- Half of a powered right ankle's housing; carries motor, shafts and joint.
- Datum: ankle axis on the parting plane; x back, y up, z outward.
- Other half at z = 0: M4 at (−34, 80), (43.5, 18), (37.5, 43), (30, 132); 4 mm dowels at (−22, 135), (41, 29).
- Joint bearing 30 × 42 × 7, z 22.9 to 29.9; 23 mm sensor cup, seated at z 32.9.
- Bearing cups, 29 mm: (−5.2, 54.9), face z 22.4; (39.9, 84.1), face z 8. Motor carrier, 34 mm: (−0.4, 104.1), face z 10.
- Foot's cheek swings 70° below the axis, out to z 21.9.
- 8 mm stop pin at (15.4, 22); 5 mm roller pin at (−51, −4).
- Pyramid on y = 141: M6 at x ±18, z 18.
- Cover on z = 10: M3 at (−30, 72), (38.5, 117.5).
- Motor, 60 mm across, at (0.5, 107), from z 12.5 outward.
- Belt shield on z = 2: M2.5 at (15, 123), (26, 47). Chain guard: 3 mm pegs at (−20.5, 15), (22.8, 15.8). Cable clip on z = 24: M4 at (56, 107).
- 110 N m, 1,130 N; 1.65 kN at the first cup.
- Outdoors; 10 a year.

Shafts that run in both halves must line up, so every seat and dowel hole is cut from the parting face in one set-up. Ten a year suits milling from 7075 plate, anodised against sweat and rain.

The outside follows what lies within. It is low, at z = 10, under the motor. It rises to 24.4 over the foot's cheek, with a 2 mm wall. Two rings, 62 and 50 mm across, back the joint bearing, and the smaller leaves 4 mm round its seat.

The first cup's boss runs into the joint's boss, which ties the chain's pull together by the shortest way. A post holds the stop pin close to the sprocket. At the top stands a bridge 24 mm deep and 12 mm high. The motor's room cuts into it from below, so the M6 screws have 9 mm of metal on their axes and 7 mm on the side toward the motor, still more than their own diameter. Pockets under the motor and behind the chains save weight.

On a right leg, x back, y up and z outward make a left-handed set, and a solid built straight from these coordinates would fit only a left leg. The program therefore draws the part with z outward and mirrors it about z = 0 at the end. In the finished solid z points toward the other leg, so the part lies between z = −32.9 and 0, and every z given here changes its sign.

The model, in CadQuery:

```python
"""Ankle outer shell, the half that carries the motor. Drawn with z outward, and at the end mirrored about z = 0, which gives the right leg's part"""

import math
import cadquery as cq

ANKLE_TRAVEL = (-45, 25)
PITCH = {2: 0.4, 2.5: 0.45, 3: 0.5, 4: 0.7, 5: 0.8, 6: 1.0, 8: 1.25}
CLEAR = {2: 2.4, 2.5: 2.9, 3: 3.4, 4: 4.5, 5: 5.5, 6: 6.6, 8: 9}
LEAD_IN = 0.4
PIN_PRESS = 0.03
END_PLAY = 0.2  # beyond each end of the stop pin
COVER_WALL = 2
ANKLE_BEARING = (30, 42, 7)  # 6806
FINAL_CHAIN = dict(pitch=6.35, height=6.02, pinion=8)  # ISO 606 04C, ASME B29.1 no. 25
MIDDLE_CHAIN = dict(pitch=4.7625, pinion=7)  # 03C
SMALL_PULLEY_D = 13
BELT_BACK = 1.3
STOP_PIN_SEAT = 8.1
STOP_PIN_HALF = 14
STOP_SLOT = 11.4
STOP_POST_D = 14
SHIELD_WALL = 1
SHIELD_PLAY = 0.4
SHIELD_EAR_R = 3.2
FINAL_THROW, INPUT_THROW, MOTOR_THROW = 2.3, 4, 3
CUP_D = 29
CUP_FLANGE_D = 42
CUP_SCREW_R = 17.5
CUP_SWING = 37
CUP_SCREW_ANGLES = (45, 135, 225, 315)
CUP_BOSS_R = CUP_FLANGE_D / 2 + 0.5
ANKLE_FINAL_SEAT = 22.4
INPUT_SEAT = 8
HOUSING_D = 34
LOCK_Z = 6
JAW_R = 7.5
JAW_PILLAR = (10.5, 5.5)
ANKLE_MOTOR = (60, 38)
CASE_FACE = -18.5
BASE_FACE = 10
BASE_FLOOR = 8
BELT_FLOOR = 2
ANKLE_HEAD_R = 43
PINION_ROOM_R, ROOM_PLAY, SHIELD_ROOM = 13, 0.5, SHIELD_WALL + 0.3
BLISTER_WALL = 2
DOWEL_D = 4
DOWEL_DEPTH = 5.5
FOUR_HOLES = [(u, v) for u in (-18, 18) for v in (-18, 18)]
ANKLE_TOP, ANKLE_BRIDGE, ANKLE_BRIDGE_HALF = 141, (-40, 129, 24), 24
ANKLE_STEPS = [(62, 27.9), (50, 32.9)]  # diameter and z of the rings round the joint
ANKLE_BEARING_Z, ANKLE_STOP_POST_R = 22.9, 28.8
ANKLE_BLISTER_FACE, ANKLE_BLISTER_FLOOR, ANKLE_BLISTER_R, ANKLE_CHAIN_FLOOR = 24.4, 22.4, 31.5, 14.9  # over the bracket's cheeks and the middle chain
ANKLE_PULLEY_R = 37.7
CHAIN_GUARD_R = 42.4
CHAIN_GUARD_T = 1.3
GUARD_PEG = (3, 2.5)
GUARD_PLAY = 0.3
GUARD_PEGS = [(-20.5, 15), (22.8, 15.8)]
ANKLE_CASE_SCREWS = [(-34, 80), (43.5, 18), (37.5, 43), (30, 132)]
ANKLE_DOWELS = [(-22, 135), (41, 29)]
ANKLE_COVER_SCREWS = [(-30, 72), (38.5, 117.5)]
CLIP_POST = (56, 107)
ROLLER_AT = (-51, -4)
ROLLER_HALF = 6
ROLLER_PIN = (5, 36)
NOSE_R = 7.5
SENSOR_CUP_D = 23
SENSOR_CUP_SCREW_R = 15
SENSOR_CUP_ANGLES = (-10, 80, 170)
BRACKET_R = 21.5
BRACKET_END = 33
BRACKET_FLOOR = -43


def polar(radius, angle, centre=(0, 0)):
    return (centre[0] + radius * math.cos(math.radians(angle)), centre[1] + radius * math.sin(math.radians(angle)))


def bearing_of(start, end):
    return math.degrees(math.atan2(end[1] - start[1], end[0] - start[0]))


def pitch_radius(chain, teeth):
    return chain["pitch"] / 2 / math.sin(math.pi / teeth)


def chain_span(chain, teeth, links):
    """Distance between wheel and pinion at which a chain of so many links is taut."""
    pitch, pinion = chain["pitch"], chain["pinion"]
    step, span = pitch_radius(chain, teeth) - pitch_radius(chain, pinion), 80
    for _ in range(30):
        slope = math.asin(step / span)
        needed = 2 * span * math.cos(slope) / pitch + (teeth + pinion) / 2 + (teeth - pinion) * slope / math.pi
        span += (links - needed) * pitch / 2
    return span


def belt_span(pulley, length):
    """Distance between the pulleys for a belt of this effective length."""
    step, span = (pulley - SMALL_PULLEY_D) / 2, 60
    for _ in range(30):
        slope = math.asin(step / span)
        span += (length - 2 * span * math.cos(slope) - math.pi * (pulley + SMALL_PULLEY_D) / 2 - 2 * step * slope) / 2
    return span


def eccentric(axis, throw, square, new, settings):
    """A cup or housing that carries an axis off its centre. Its settings are degrees from where the throw lies square to the chain or belt."""
    centre, turns = polar(-throw, square + new, axis), [square + settings[0] + (settings[1] - settings[0]) * k / 4 for k in range(5)]
    return dict(seat=centre, turns=turns, path=[polar(throw, turn, centre) for turn in turns],
                screws=[polar(CUP_SCREW_R, square + angle, centre) for angle in CUP_SCREW_ANGLES])


def drive_layout(side, final_seat, output_teeth, final_links, final_angle, teeth, links, pulley, belt, motor, motor_settings, ears, lock_angles, stop_radius, stop_angles):
    """Shaft centres of one drive, with new chains and a new belt. Side: 1 with its motor toward the other leg, -1 turned over."""
    final = polar(chain_span(FINAL_CHAIN, output_teeth, final_links), final_angle)
    span, apart = chain_span(MIDDLE_CHAIN, teeth, links), math.dist(final, motor)
    fold = math.degrees(math.acos((span**2 + apart**2 - belt_span(pulley, belt)**2) / (2 * span * apart)))
    middle_angle = bearing_of(final, motor) - fold
    first = polar(span, middle_angle, final)
    belt_angle = bearing_of(first, motor)
    return dict(
        final_cup=eccentric(final, FINAL_THROW, final_angle - 90, -CUP_SWING, (-CUP_SWING, CUP_SWING)),
        input_cup=eccentric(first, INPUT_THROW, middle_angle + 90, CUP_SWING, (CUP_SWING, -CUP_SWING)),
        housing=eccentric(motor, MOTOR_THROW, belt_angle + side * 90, *motor_settings),
        ears=ears, side=side, pulley=pulley, final_seat=final_seat,
        chain_room=round(pitch_radius(FINAL_CHAIN, output_teeth) + FINAL_CHAIN["height"] / 2 + ROOM_PLAY),
        lock_angles=lock_angles, stop_radius=stop_radius, stop_angles=stop_angles,
        stop_pins=[polar(stop_radius, angle) for angle in stop_angles])


ANKLE = drive_layout(side=-1, final_seat=ANKLE_FINAL_SEAT, output_teeth=37, final_links=42, final_angle=93.5, teeth=38, links=46, pulley=66, belt=225,
                     motor=(0.5, 107), motor_settings=(15, (-30, 35)), ears=[(15, 123), (26, 47)], lock_angles=(180, 148),
                     stop_radius=26.8, stop_angles=(55,))


def swept(mount, radius):
    """A circle round the axis that an eccentric carries, at the ends and the middle of its travel."""
    return [(*place, radius) for place in mount["path"][::2]]


def polygon(start, end, *corners):
    """A block from z = start to end with corners (x, y), or (x, y, radius) if rounded."""
    block = cq.Workplane("XY", origin=(0, 0, start)).polyline([corner[:2] for corner in corners]).close().extrude(end - start)
    for corner in corners:
        if len(corner) == 3:
            middle = (*corner[:2], (start + end) / 2)
            block = block.edges(cq.selectors.NearestToPointSelector(middle)).fillet(corner[2])
    return block


def rectangle(start, end, x0, y0, x1, y1, *radius):
    return polygon(start, end, (x0, y0, *radius), (x1, y0, *radius), (x1, y1, *radius), (x0, y1, *radius))


def disc(diameter, centre=(0, 0)):
    return cq.Workplane("XY").moveTo(*centre).circle(diameter / 2)


def band(*circles):
    """Tangents and arcs anticlockwise round circles (x, y, radius); a negative radius is a hollow."""
    pairs = list(zip(circles, circles[1:] + circles[:1]))
    normals = [bearing_of(a, b) - math.degrees(math.acos((a[2] - b[2]) / math.dist(a[:2], b[:2]))) for a, b in pairs]
    outline = cq.Workplane("XY").moveTo(*polar(circles[0][2], normals[-1], circles[0]))
    for k, (a, b) in enumerate(pairs):
        sweep_angle = (normals[k] - normals[k - 1]) % math.copysign(360, a[2])
        outline = outline.threePointArc(*[polar(a[2], normals[k - 1] + sweep_angle * share, a) for share in (0.5, 1)])
        outline = outline.lineTo(*polar(b[2], normals[k], b))
    return outline.close()


def hull(*circles):
    """The band round those of the circles that reach the outside."""
    outermost = [max(circles, key=lambda circle: circle[0] * u + circle[1] * v + circle[2]) for u, v in (polar(1, angle) for angle in range(0, 360, 3))]
    return band(*[circle for before, circle in zip(outermost[-1:] + outermost, outermost) if circle != before])


def arc_slot(radius, start, end, width):
    outline = cq.Workplane("XY").moveTo(*polar(radius + width / 2, start))
    for side, (a, b) in ((width / 2, (start, end)), (-width / 2, (end, start))):
        outline = outline.threePointArc(polar(radius + side, (a + b) / 2), polar(radius + side, b))
        outline = outline.threePointArc(polar(side, b + 90, polar(radius, b)), polar(radius - side, b))
    return outline.close()


def pad(outline, start, end):
    return outline.extrude(end - start).translate((0, 0, start))


def turned(profile):
    """A solid of revolution about z from its half section, as (diameter, z)."""
    return cq.Workplane("XZ").polyline([(d / 2, z) for d, z in profile]).close().revolve(360, (0, 0, 0), (0, 1, 0))


def bores(places, steps, plane="XY"):
    """Stepped holes, given as (diameter, z) from the mouth inward."""
    tool = turned([(0, steps[0][1]), *steps, (0, steps[-1][1])]).val()
    return cq.Workplane(plane).pushPoints(places).eachpoint(lambda place: tool.moved(place), True)


def plain(diameter, mouth, end):
    return [(diameter, mouth), (diameter, end)]


def seat(diameter, mouth, end):
    return [(diameter + 2 * LEAD_IN, mouth), (diameter, mouth + math.copysign(LEAD_IN, end - mouth)), (diameter, end)]


def blind_thread(size, mouth, end):
    return plain(size, mouth, end) + plain(size - PITCH[size], end, end + math.copysign(2 * PITCH[size], end - mouth))


def lock_plane(drive, angle):
    """Along a motor housing's locking screw, from the housing's axis outward."""
    return cq.Plane(origin=(*drive["housing"]["seat"], LOCK_Z), xDir=(0, 0, 1), normal=(*polar(1, angle), 0))


def inside_rim(drive, less=0):
    return disc(2 * (drive["stop_radius"] - less) + STOP_SLOT)


def belt_hood(drive, grow):
    """Round the belt, at every setting of the eccentrics."""
    over = BELT_BACK + SHIELD_PLAY + grow
    return hull(*swept(drive["input_cup"], drive["pulley"] / 2 + over), *swept(drive["housing"], SMALL_PULLEY_D / 2 + over))


def jaw_dome(drive, grow):
    """Round the motor housing's jaw and pillar, at every setting."""
    over, housing = SHIELD_PLAY + grow, drive["housing"]
    pillars = [(*polar(JAW_PILLAR[0], turn - drive["side"] * 90, axis), JAW_PILLAR[1] + over) for turn, axis in zip(housing["turns"], housing["path"])]
    return hull(*swept(housing, JAW_R + over), *pillars)


def shield_ears(drive, grow=0):
    return band(*[(*ear, SHIELD_EAR_R + grow) for ear in drive["ears"]])


def belt_room(drive):
    return [belt_hood(drive, SHIELD_ROOM), jaw_dome(drive, SHIELD_ROOM), shield_ears(drive, 1)]


def stop_pin_seat(drive):
    """Both shells trap the pin with a little play, so that the dowels alone locate them."""
    end = STOP_PIN_HALF + END_PLAY
    return bores(drive["stop_pins"], plain(STOP_PIN_SEAT, BASE_FLOOR, end) + plain(STOP_PIN_SEAT - 0.2, end, end + 1))


def final_chain_room(drive):
    cup = drive["final_cup"]
    return hull((0, 0, drive["chain_room"]), *swept(cup, PINION_ROOM_R), (*cup["seat"], CUP_D / 2 + ROOM_PLAY))


def base_screws(cup):
    """No key reaches under the flat motor."""
    return cup["screws"][1:] if cup is ANKLE["input_cup"] else cup["screws"]


def base_seats(body, drive):
    """Bores and threads for two cups, the motor housing and the belt shield in a base."""
    body = body.cut(pad(disc(2 * CUP_BOSS_R, drive["input_cup"]["seat"]), INPUT_SEAT, BASE_FACE))
    for cup, face in ((drive["final_cup"], drive["final_seat"]), (drive["input_cup"], INPUT_SEAT)):
        body = body.cut(bores([cup["seat"]], seat(CUP_D, face, 0)))
        body = body.cut(bores(base_screws(cup), plain(3, face, 0)))
    body = body.cut(bores([drive["housing"]["seat"]], seat(HOUSING_D, BASE_FACE, 0)))
    body = body.cut(bores(drive["ears"], plain(2.5, BELT_FLOOR, BASE_FACE)))
    for angle in drive["lock_angles"]:
        steps = plain(CLEAR[4], 70, HOUSING_D / 2 + 9) + plain(4, HOUSING_D / 2 + 9, 0)
        body = body.cut(bores([(0, 0)], steps, lock_plane(drive, angle)))
    return body


ANKLE_SHAFT_END = ANKLE_BEARING_Z + ANKLE_BEARING[2]
ANKLE_STOP_POST = polar(ANKLE_STOP_POST_R, ANKLE["stop_angles"][0])
SENSOR_CUP_SCREWS = [polar(SENSOR_CUP_SCREW_R, angle) for angle in SENSOR_CUP_ANGLES]


def ankle_outline():
    front_screw, rear_screw = ANKLE_CASE_SCREWS[:2]
    return band((0, 0, ANKLE_HEAD_R), (53.5, 3, -10), (*rear_screw, 5.5), (54.5, 40, -10), *swept(ANKLE["input_cup"], ANKLE_PULLEY_R)[::2], (28, ANKLE_TOP - 8, 8), (-23, ANKLE_TOP - 5, 5), (-12, 116, 25),
                (-42, front_screw[1] + 7, -5), (*front_screw, 5.5), (-42, front_screw[1] - 7, -5), (-57, 29, -20), (*ROLLER_AT, NOSE_R), (-45.2, -14.6, -4.2))


def cheek_sweep(grow):
    """All that the foot bracket's cheeks pass over in the ankle's travel."""
    corner = (BRACKET_END - 2, BRACKET_FLOOR - 2)
    flank = bearing_of((0, 0), corner) + math.degrees(math.acos((BRACKET_R - 2) / math.hypot(*corner))) - 90
    return band(*[(*place, BRACKET_R + grow) for place in ((0, 0), polar(70, 180 - flank - ANKLE_TRAVEL[1]), polar(70, flank - ANKLE_TRAVEL[0]))])


def cheek_room(end, grow=0):
    """Round the bracket's cheek, the chain guard's walls and the stop pin's post."""
    sweep = pad(cheek_sweep(ROOM_PLAY + CHAIN_GUARD_T + GUARD_PLAY + grow), 0, end)
    return sweep.union(pad(disc(2 * (ANKLE_BLISTER_R + grow)), 0, end))


def on_stop_post(edge):
    centre = edge.Center()
    return abs(math.dist((centre.x, centre.y), ANKLE_STOP_POST) - STOP_POST_D / 2) < 0.01


def ankle_joint(body):
    """What both ankle shells have round the joint: blister, rings, bearing seat, the mouth for the foot bracket and the roller's fork."""
    body = body.union(pad(ankle_outline(), 0, ANKLE_BLISTER_FACE).intersect(cheek_room(ANKLE_BLISTER_FACE, BLISTER_WALL)))
    for diameter, z in ANKLE_STEPS:
        body = body.union(pad(disc(diameter), 0, z))
    body = body.union(pad(ankle_outline(), 0, ANKLE_BRIDGE_HALF).intersect(rectangle(0, ANKLE_BRIDGE_HALF, *ANKLE_BRIDGE, ANKLE_TOP)))
    floor, end = ANKLE_BLISTER_FLOOR, ANKLE_SHAFT_END
    mouth = cheek_room(floor).cut(pad(disc(STOP_POST_D, ANKLE_STOP_POST), 0, floor))
    body = body.cut(mouth.edges("|Z").filter(on_stop_post).fillet(2.2))
    body = body.cut(polygon(0, ROLLER_HALF, (-70, -20), (-CHAIN_GUARD_R, -20), (-CHAIN_GUARD_R, 6, 4.2), (-70, 6)))
    body = body.cut(bores([(0, 0)], seat(ANKLE_BEARING[1], floor, end) + plain(38, end, end + 0.5)))
    body = body.cut(bores(GUARD_PEGS, plain(GUARD_PEG[0] + GUARD_PLAY, floor, floor + GUARD_PEG[1] + 0.5)))
    return body.cut(bores([ROLLER_AT], plain(ROLLER_PIN[0] - PIN_PRESS, 0, 20)))


def ankle_stop_post(body):
    """Holds the stop pin inside the sprocket's rim, close beside its spokes; the bracket's cheek turns past it"""
    post = pad(disc(STOP_POST_D, ANKLE_STOP_POST), BASE_FLOOR, ANKLE_BLISTER_FLOOR)
    post = post.intersect(pad(inside_rim(ANKLE, ROOM_PLAY), BASE_FLOOR, ANKLE_BLISTER_FLOOR))
    return body.union(post).cut(stop_pin_seat(ANKLE))


def ankle_motor_room():
    return polygon(0, BELT_FLOOR, (-34.5, 87, 5), (-27, 87), (-27, 76, 4.2), (21, 76), (21, 128, 5), (12, 128), (12, 132), (-12, 132), (-12, 128), (-27, 128, 6), (-34.5, 118, 10))


def ankle_bays():
    """Pockets that save weight, behind the chains and between the pyramid's screws"""
    return [rectangle(0, BASE_FLOOR, 0, 20, 36, 37, 5), rectangle(0, BASE_FLOOR, -12, 127.5, 12, ANKLE_TOP - 3.5, 4.2)]


final_cup_boss = (*ANKLE["final_cup"]["seat"], CUP_BOSS_R)

shell = pad(ankle_outline(), 0, BASE_FACE)
head = band((0, 0, ANKLE_HEAD_R + 0.2), final_cup_boss, (*ROLLER_AT, NOSE_R + 1))
shell = shell.union(pad(ankle_outline(), 0, -CASE_FACE).intersect(pad(head, 0, -CASE_FACE)))
shell = shell.union(pad(band((0, 0, CUP_BOSS_R), final_cup_boss), 0, ANKLE_FINAL_SEAT))
shell = shell.union(pad(disc(8, CLIP_POST), 0, ANKLE_BRIDGE_HALF))
shell = ankle_joint(shell)
shell = shell.cut(pad(hull(*swept(ANKLE["housing"], ANKLE_MOTOR[0] / 2 + ROOM_PLAY)), BASE_FACE, 30))

# Rooms for belt, motor and chain
for room in (*belt_room(ANKLE), disc(18, (8, 62))):
    shell = shell.cut(pad(room, 0, BELT_FLOOR))
for room in (ankle_motor_room(), rectangle(0, BASE_FLOOR, -34, 20, 0, 69, 5), *ankle_bays()):
    shell = shell.cut(room)
shell = shell.cut(pad(final_chain_room(ANKLE), 0, ANKLE_CHAIN_FLOOR))

# Pockets under the motor and its cover that save weight
cover_floor = BELT_FLOOR + COVER_WALL
shell = shell.cut(pad(arc_slot(25.4, -185, 30, 8.6), cover_floor, BASE_FACE).translate((*ANKLE["input_cup"]["seat"], 0)))
shell = shell.cut(pad(band((-24, 95, 4.5), (-20, 86.5, 3.5), (-15, 86, 3.5)), cover_floor, BASE_FACE))
shell = shell.cut(rectangle(cover_floor, BASE_FACE, 20, 106, 33, 125, 4.2))

shell = ankle_stop_post(shell)
shell = base_seats(shell, ANKLE)
shell = shell.cut(bores([(0, 0)], seat(SENSOR_CUP_D, ANKLE_STEPS[1][1], 0)))
shell = shell.cut(bores([(-x, y) for x, y in SENSOR_CUP_SCREWS], plain(2, ANKLE_STEPS[1][1], ANKLE_SHAFT_END)))
shell = shell.cut(bores(ANKLE_CASE_SCREWS, plain(4, 0, -CASE_FACE)))
shell = shell.cut(bores(ANKLE_DOWELS, plain(DOWEL_D, 0, DOWEL_DEPTH) + plain(DOWEL_D - 0.2, DOWEL_DEPTH, DOWEL_DEPTH + 1)))
shell = shell.cut(bores(ANKLE_COVER_SCREWS, plain(3, BASE_FACE, 0)))
shell = shell.cut(bores([CLIP_POST], blind_thread(4, ANKLE_BRIDGE_HALF, ANKLE_BRIDGE_HALF - 8)))
shell = shell.cut(bores([place for place in FOUR_HOLES if place[0] > 0], plain(6, ANKLE_TOP, ANKLE_BRIDGE[1]), "ZX"))

result = shell.mirror("XY")  # to the right leg's hand; z now points toward the other leg
```
